Design the axle for a guide roller that needs no adjustment. A carriage has eight, so we need 1,600 a year.

Take the floor of the recess in the carriage plate as datum, and measure inward. The recess is 21 mm across and 4.5 mm deep, and nothing may stand out of it. Below the floor come 6.5 mm of aluminium plate with a 13.5 H7 hole, a spacer ring 4.5 mm thick with a 12.1 mm bore, and a roller 10 mm wide with a 12 mm bore. The roller's inner ring must be held against the spacer, and a worn roller must come off without taking the axle out of the plate.

The roller pushes across the axle with up to 725 N, preload included. It works outdoors, in rain.

The axle stands out from one plate, so its hold in the plate decides the design. It is turned from 316 bar in one piece.

The shank is 13.54 mm in a 13.5 H7 hole, 0.017 to 0.046 mm tight, and is pressed in. It is 6.2 mm long, so it stays inside the 6.5 mm plate and cannot hold the spacer off. A head of 15 x 3.5 mm stops it on the recess floor and stays 1 mm below the surface.

The stud is 11.99 mm, an easy fit in roller and spacer. The roller's middle lies 9.8 mm from the shank's end, so 725 x 9.8 / 169 mm³ gives 42 MPa at the stud's root.

The stack ends at 21 mm. A groove for a standard 12 mm circlip starts 0.1 mm beyond it, and 1 mm of stud follows as its shoulder. The circlip is 1 mm thick in a 1.1 mm groove, so the circlip alone would let the inner ring stand up to 0.2 mm off the spacer. A stainless shim ring of 12 x 18 mm between roller and circlip takes up that play and holds the inner ring against the spacer. It is chosen at fitting, and again for each new roller: the thickest that still lets the circlip snap in, which is 0.2 mm at nominal sizes. With the circlip and the shim off, the roller slides free and the pin stays put.

The part in FreeCAD (millimetres):

```python
"""Fixed pin. Z = 0 is the floor of the recess; the head stands toward +Z, and inward is -Z."""

import FreeCAD as App
import Part
from FreeCAD import Vector

CAR_T = 11
ROLLER_BORE = 12
ROLLER_W = 10
RECESS_DEPTH = 4.5
HEAD_D = 15
HEAD_H = 3.5
HEAD_EDGE = 0.7
SHANK_D = 13.5
SHANK_L = 6.2
SHANK_EDGE = 0.2
SHANK_GRIP = 0.04
STUD_PLAY = 0.01
STUD_EDGE = 0.3
SPACER_T = 4.5
CLIP_GROOVE_D, CLIP_GROOVE_W, CLIP_PLAY, CLIP_LAND = 11.5, 1.1, 0.1, 1  # a shim ring between roller and circlip takes up the play
LAND = CAR_T - RECESS_DEPTH
BEARING_END = LAND + SPACER_T + ROLLER_W
PIN_L = BEARING_END + CLIP_PLAY + CLIP_GROOVE_W + CLIP_LAND


def turned(outline):
    """The half section (radius, z) of a round piece."""
    points = [Vector(r, 0, z) for r, z in outline]
    return Part.Face(Part.makePolygon(points + points[:1]))


STUD_R = (ROLLER_BORE - STUD_PLAY) / 2
GROOVE_Z = -BEARING_END - CLIP_PLAY


def pin_stud(shank_l):
    return [(STUD_R, -shank_l), (STUD_R, GROOVE_Z), (CLIP_GROOVE_D / 2, GROOVE_Z), (CLIP_GROOVE_D / 2, GROOVE_Z - CLIP_GROOVE_W),
            (STUD_R, GROOVE_Z - CLIP_GROOVE_W), (STUD_R, STUD_EDGE - PIN_L), (STUD_R - STUD_EDGE, -PIN_L), (0, -PIN_L)]


def pin_head(shank, shank_l):
    return [(0, HEAD_H), (HEAD_D / 2 - HEAD_EDGE, HEAD_H), (HEAD_D / 2, HEAD_H - HEAD_EDGE), (HEAD_D / 2, 0), (shank, 0),
            (shank, SHANK_EDGE - shank_l), (shank - SHANK_EDGE, -shank_l)]


section = turned(pin_head((SHANK_D + SHANK_GRIP) / 2, SHANK_L) + pin_stud(SHANK_L))
pin = section.revolve(Vector(0, 0, 0), Vector(0, 0, 1), 360)

result = pin
Part.show(result)
```
